Three coils, one for each phase of a 480 V supply, share a ferrite ring in a charger's mains filter. Something has to keep them apart inside the ring's eye, and that is your part.

Measure from the ring's centre. The bore is 35 mm and the ring 28 mm long. The coils sit at 120° to each other and build up 3.5 mm inward from the bore. The facing sides of two neighbours are parallel and 10 mm apart. Between phases, which see 679 V at the peak, we want 5.5 mm through air and 6.3 mm along surfaces.

The part slides in along the axis before winding, and each coil needs its third of the eye free for the winding shuttle. Afterwards two leads cross the eye's ends, 14.7 mm from the ring's middle plane. They are the ends of one coil's 2 mm enamelled wire, and run out midway between the other two coils. The coils carry 16 A and get warm. Yearly need: 6,000, at two per charger.

The coils have to stay 10 mm apart although they are wound by the turn, so the separator gives them something to stop against. It is a three-armed star. Each arm ends in a head 9.8 mm wide, which fills the gap between two coils to within 0.1 mm a side at mid-length and, because of the draft, 0.25 mm at the ends.

The heads are 2 mm thick and their flat faces lie 16.5 mm from the axis, so they sit within the 3.5 mm depth of the coils. The bore of a sintered ring this size can vary by some ±0.7 mm, and the heads' rounded corners reach 17.05 mm, so they pass a 34.3 mm bore. With flat faces at 16.9 mm the corners would reach 17.44 mm, which leaves 0.06 mm to a bore of 35 mm, and the star would jam in many rings. The arms are walls 2 mm thick that meet in the middle. They block the straight path between phases across the eye and leave each coil an open third for the shuttle.

The star is 28 mm long, like the ring, and ends 0.7 mm short of the crossing leads. So it does not shield them: where a lead passes between the other two phases' coils it has (10 − 2) / 2 = 4 mm of air a side, not the 5.5 mm wanted. The coil's designer is therefore asked to put a PTFE sleeve with a 0.4 mm wall, rated for 600 V, on both leads from the coil to the solder pin. It insulates them where the air falls short, and fits in the 0.7 mm above the star.

Glass-filled, flame-retardant PBT insulates and stays stiff beside warm coils. The mould parts at mid-length, with 0.6° of draft toward both ends. Walls and heads are equally thick so that they fill and cool evenly.

CAD program (FreeCAD, mm):

```python
"""Phase separator. Three walls across the common-mode choke's eye; their heads keep the sectors apart on the core."""

import math
import FreeCAD as App
import Part
from FreeCAD import Vector

RING_IN = 35
RING_L = 28
SECTOR_GAP = 10
SECTOR_TURNS = (0, 120, 240)
SEPARATOR_T = 2
RIB_DRAFT = 0.6
ROOT_R = 0.7

UP = Vector(0, 0, 1)


def drafted(points, height, angle):
    """A prism on an anticlockwise outline, drafted inwards; its inner corners open into cones."""
    inset = height * math.tan(math.radians(angle))
    rise = UP * height
    faces, rim, tops = [], [], []
    for before, p, after in zip(points[-1:] + points[:-1], points, points[1:] + points[:1]):
        m = UP.cross(p - before).normalize()
        n = UP.cross(after - p).normalize()
        if m.cross(n).z > 0:
            top = p + rise + (m + n) * (inset / (1 + m.dot(n)))
            tops.append((top, top))
        else:
            start, end = p + rise + m * inset, p + rise + n * inset
            middle = p + rise + (m + n).normalize() * inset
            tops.append((start, end))
            rim.append(Part.Arc(start, middle, end).toShape())
            faces.append(Part.makeLine(p, end).revolve(p, UP, math.degrees(m.getAngle(n))))
        # the next side starts at the second top point of this corner
    for a, b, top_a, top_b in zip(points, points[1:] + points[:1], tops, tops[1:] + tops[:1]):
        faces.append(Part.Face(Part.makePolygon([a, b, top_b[0], top_a[1], a])))
        rim.append(Part.makeLine(top_a[1], top_b[0]))
    faces.append(Part.Face(Part.makePolygon(points + points[:1])))
    faces.append(Part.Face(Part.Wire(Part.sortEdges(rim)[0])))
    return Part.makeSolid(Part.Shell(faces))


wall, head, reach = SEPARATOR_T / 2, SECTOR_GAP / 2 - 0.1, RING_IN / 2 - 1  # the heads' rounded corners pass a bore of 34.3
arm = [(-wall, SEPARATOR_T - reach), (-head, SEPARATOR_T - reach), (-head, -reach), (head, -reach), (head, SEPARATOR_T - reach), (wall, SEPARATOR_T - reach),
       (wall, -wall * math.tan(math.radians(30)))]
outline = [App.Rotation(UP, turn).multVec(Vector(x, y, 0)) for turn in SECTOR_TURNS for x, y in arm]
half = drafted(outline, RING_L / 2, RIB_DRAFT)

# the upright edges at the heads' outer corners
head_r = math.hypot(head, reach - SEPARATOR_T) - 0.2
corners = [e for e in half.Edges
           if len(e.Vertexes) == 2
           and 1 < e.CenterOfMass.z < RING_L / 2 - 1
           and math.hypot(e.CenterOfMass.x, e.CenterOfMass.y) > head_r]
half = half.makeFillet(ROOT_R, corners)
separator = half.fuse(half.mirror(Vector(0, 0, 0), UP)).removeSplitter()

result = separator
Part.show(result)
```
